A toy that shuffles along needs paws that roll forward and grip when pushed back. Design the core of that roller: it turns on a fixed ABS post 4.1 mm across, in a slot 6 mm wide. Two soft tyres, 14 mm across and 1.6 mm wide with 7.7 mm holes, are pushed on from the sides, and a pawl 1.7 mm thick trails on it midway between them. One roller may have to hold 2.1 N at the tread, and a step is 25 mm, of which little should be lost before the roller grips. Floors are dusty and there is no grease. With four to a toy, the yearly need is 400,000.

Drum and ratchet are one piece, because a separate ratchet would need a joint that holds torque. Acetal runs dry on the ABS post, and moulding forms the teeth at no extra cost.

The ratchet sits in the middle, 2 mm wide, and keeps the tyres apart. It has 12 teeth, 1 mm deep. The most it can turn back before it grips is 30 degrees, or 3.7 mm at the tread, about 15% of a step; finer teeth would lose less but give the pawl less to hold. The 2.1 N at the tread becomes about 2.1 × 7/4.7 = 3.1 N on a tooth.

The 8 mm drum stretches the tyres by 0.3 mm, so they grip. It is 5.6 mm long, with 0.2 mm of play at each side, and its bore is 4.3 mm. The piece is symmetrical, so it can be fitted the wrong way round; a walking test must catch that.

The model, in CadQuery:

```python
"""Paw roller. Its ratchet lets it roll forward only; a tyre sits on each side."""

import math
import cadquery as cq

LEG_BOSS = 4.2
RUN = 0.1
ROLLER_HALF = 2.8
RATCHET_R = 5.2
RATCHET_ROOT = 4.2
RATCHET_HALF = 1
DRUM_D = 8


def sin(degrees):
    return math.sin(math.radians(degrees))


def cos(degrees):
    return math.cos(math.radians(degrees))


ratchet = (
    cq.Workplane("XY")
    .polyline([
        (r * cos(30 * k + a), r * sin(30 * k + a))
        for k in range(12)
        for r, a in ((RATCHET_ROOT, 5), (RATCHET_R, 26), (RATCHET_R, 30), (RATCHET_ROOT, 30))
    ])
    .close()
    .extrude(RATCHET_HALF, both=True)
)

drum = (
    cq.Workplane("XY")
    .circle(DRUM_D / 2)
    .extrude(ROLLER_HALF, both=True)
    .faces("<Z or >Z")
    .edges()
    .chamfer(0.3)
)

roller = (
    ratchet.union(drum)
    .faces(">Z")
    .workplane(origin=(0, 0, 0))
    .hole(LEG_BOSS + RUN)
)

result = roller
```
